Job: join a suction cup's plastic adapter to the hollow rod of its holder, airtight, so that other cups with a G1/4 thread can be fitted instead.

The rod's face is the datum. It has a G1/8 socket, threaded to 10.5 mm deep, with a counterbore 10 mm wide and 2 mm deep for an O-ring 8 x 1.2. The adapter is tapped G1/4 through its 15 mm length, with a counterbore 13.6 mm wide and 2.3 mm deep for an O-ring 11 x 1.5. Stud lengths follow ISO 1179. Keep the two seats within 6 mm of each other.

Fitters tighten the rod side to 7 N·m and the adapter to 1.5 N·m with open-ended spanners. A knock of 150 N can strike sideways, 7 mm beyond the adapter's seat. The rod's air bore is 5 mm. 4,000 a year.

This is a double nipple turned from 17 mm hexagon bar, so that only a 4 mm collar of the bar is left for the spanner. Both its faces are bevelled, which leaves round, flat seats 16.6 mm across.

The studs have the standard's lengths, 8 mm for G1/8 and 12 mm for G1/4. Each has a relief at its root for the O-ring: 8.2 mm in diameter on the rod side and 11.2 mm on the cup side. In the given counterbores the rings are squeezed by 25 and 20 %, while the metal shoulders take the load.

The 8.2 mm neck round the 5 mm bore is the weakest section. Tightening gives about 3.6 kN over 33 mm², or 108 MPa. The knock adds 150 × 11/47 = 35 MPa. Free-cutting steel carries that, and nickel plating protects it.

The model, in build123d:

```python
"""Connector. Double nipple, G1/8 into the rod and G1/4 for a cup (ISO 228). Origin: the face toward the rod."""

from collections import namedtuple
from math import cos, radians, tan
from build123d import *

Thread = namedtuple("Thread", "name d pitch core_d angle")
g18, g14 = Thread("G1/8", 9.73, 0.907, 8.8, 55), Thread("G1/4", 13.16, 1.337, 11.8, 55)  # ISO 228, with tap drill and flank angle
thread_lead = 0.7  # chamfer at the start of a thread, in pitches
g18_depth = 8
Stud = namedtuple("Stud", "thread length neck_d neck_width gland_d ring_bore ring_cord")
rod_stud = Stud(g18, length=g18_depth, neck_d=8.2, neck_width=1.85, gland_d=10, ring_bore=8, ring_cord=1.2)  # length to ISO 1179
cup_stud = Stud(g14, length=12, neck_d=11.2, neck_width=2.15, gland_d=13.6, ring_bore=11, ring_cord=1.5)  # length to ISO 1179
edge = 0.3  # edge break and lead-in
fine_edge = 0.2  # the same beside narrow seats
hex_bevel = 20  # cone that takes the corners off a hexagon's face
air_d = 5
hex_flats = 17
connector_hex_height = 4
hex_corners = hex_flats / cos(radians(30))


def half_section(points):
    """The face inside (radius, z) points, in the XZ plane."""
    with BuildSketch(Plane.XZ) as section:
        Polygon(*points, align=None)
    return section.sketch


def hexagon(flats, z=0):
    with BuildSketch(Plane.XY.offset(z)) as section:
        RegularPolygon(flats / 2, 6, major_radius=False)
    return section.sketch


def bevel(flats, d, z=0, way=1):
    """Outline of the cone on a hexagon's face at z, out to the diameter d."""
    face = flats / 2 - fine_edge
    return [(face, z), (d / 2, z + way * (d / 2 - face) * tan(radians(hex_bevel)))]


def stud(joint, z=0, way=1):
    """Outline of a male thread from its shoulder at z to its tip, with the relief in which the O-ring lies."""
    r, neck, lead = joint.thread.d / 2, joint.neck_d / 2, thread_lead * joint.thread.pitch
    outline = [(neck, 0), (neck, joint.neck_width), (r, joint.neck_width), (r, joint.length - lead), (r - lead, joint.length)]
    return [(radius, z + way * h) for radius, h in outline]


past_corners, cup_tip = hex_corners + 2 * edge, -connector_hex_height - cup_stud.length
with BuildPart() as part:
    extrude(hexagon(hex_flats, cup_tip), rod_stud.length - cup_tip)
    revolve(half_section([
        (air_d / 2, rod_stud.length), *stud(rod_stud)[::-1],
        *bevel(hex_flats, past_corners, way=-1), *bevel(hex_flats, past_corners, -connector_hex_height)[::-1],
        *stud(cup_stud, -connector_hex_height, -1), (air_d / 2, cup_tip)]), Axis.Z, mode=Mode.INTERSECT)

result = part.part
```
